Where a valve's tailpiece enters a radiator, this ring closes the joint: it seats on the flat face round the G1/2 port and holds an 18.4 x 2.7 O-ring that the port squeezes. It is pushed on over the tailpiece's thread, 20.8 mm across its crests. Measured towards the radiator from the front of a bead on the tailpiece, there is a 20.95 mm seat for 1.0 mm, then an 18.4 mm waist up to 4.4 mm, where the O-ring sits. The bead is 22.5 mm across and 0.9 mm high, and pushes with 8.4 kN when the fitter tightens. Behind the bead's front, a union nut leaves 1.6 mm of room. The joint holds water at 10 bar and 110 °C. Quantity: 100,000 a year.

The bead pushes near the bore and the port pushes back at the rim, about 2 mm further out. That twists the ring: a thin-ring sum gives some 900 MPa at its edge. Brass would dish, so the collar is turned from 420 stainless and hardened to 35 HRC, which about matches that stress.

A cup 25 mm wide and 2.1 mm deep squeezes the 2.7 mm cord by 22%, and the ring fills 80% of it, which leaves room for swelling. Its floor is flush with the waist's wall, so the ring has no open gap behind it.

The bore is ground to 20.9 mm after hardening. It passes the thread and grips the seat by 0.05 mm, with retaining compound in the seam. A recess 0.9 mm deep takes the bead, so the back lies level with it, inside the nut's room. The collar is 27 mm across and 4 mm thick.

The model, in FreeCAD:

```python
"""Collar. z = 0 is the rim that seats on the radiator, and z runs away from the radiator; the bead's front is at z = 3.1."""

import FreeCAD as App
import Part
from FreeCAD import Vector

EDGE = 0.3
PLAY = 0.1
COLLAR_D = 27
COLLAR_HEIGHT = 4
COLLAR_CHAMFER = 0.6
COLLAR_BORE = 20.9
BEAD_D, BEAD_HEIGHT, BEAD_ROOT = 22.5, 0.9, 0.1  # the tailpiece's bead, sunk in the collar, which bears on it
CUP_D = 25
CUP_DEPTH = 2.1
CUP_EDGE = 0.15


# Contours are lists of (diameter, z)
COLLAR_OUTSIDE = [(COLLAR_D - 2 * EDGE, 0), (COLLAR_D, EDGE), (COLLAR_D, COLLAR_HEIGHT - COLLAR_CHAMFER),
                  (COLLAR_D - 2 * COLLAR_CHAMFER, COLLAR_HEIGHT)]
LEDGE = COLLAR_HEIGHT - BEAD_HEIGHT
COLLAR_CUP = [(CUP_D + 2 * CUP_EDGE, 0), (CUP_D, CUP_EDGE), (CUP_D, CUP_DEPTH)]
COLLAR_BACK = [(BEAD_D + PLAY, COLLAR_HEIGHT), (BEAD_D + PLAY, LEDGE), (COLLAR_BORE + 2 * BEAD_ROOT, LEDGE),
               (COLLAR_BORE, LEDGE - BEAD_ROOT), (COLLAR_BORE, CUP_DEPTH)]

points = [Vector(d / 2, 0, z) for d, z in COLLAR_OUTSIDE + COLLAR_BACK + COLLAR_CUP[::-1]]
profile = Part.Face(Part.makePolygon(points + points[:1]))
collar = profile.revolve(Vector(0, 0, 0), Vector(0, 0, 1), 360)

result = collar
Part.show(result)
```
